An aluminium column slides vertically between grooved track rollers, and aluminium is too soft for them to run on. Each long edge of the column therefore needs a running track.
- Rollers: 24 mm across, ground for a 6 mm round track, at up to 1.1 m/s.
- Column: 915 mm long, with an open groove 6.1 mm wide along each edge. After the track is laid in, the groove's lips are rolled over it along the whole length.
- A plate is screwed onto each end of the column and must seat on the column itself.
- Sawn lengths, of column and track together, can be out by up to 0.6 mm.
- Dry air, lightly oiled by felts. 400 a year.

The rollers ask for a hard, smooth, round 6 mm surface, and that is stock: hardened and ground shafting. It only has to be cut to length.

The length is the one thing to settle. If the shaft were as long as the column, a saw error of 0.6 mm could leave it standing out, and the end plate would rock on two shaft ends. At 913 mm it lies 1 mm back from each end of the 915 mm column, and the plates seat on the profile even at the worst error.

There are no holes, threads or flats. The rolled lips grip the shaft all along, so it needs no screws, and drilling through the hard case is avoided. Chrome plating and the oil from the felts protect its surface.

CAD program (CadQuery, mm):

```python
"""Z shaft."""

import cadquery as cq

END_GAP = 1  # a sawn rail ends this far short of each end of its profile, so that the end plates seat on the profile
SHAFT_D = 6
COLUMN_L = 915
Z_SHAFT_L = COLUMN_L - 2 * END_GAP

result = cq.Workplane("XY").circle(SHAFT_D / 2).extrude(Z_SHAFT_L)
```
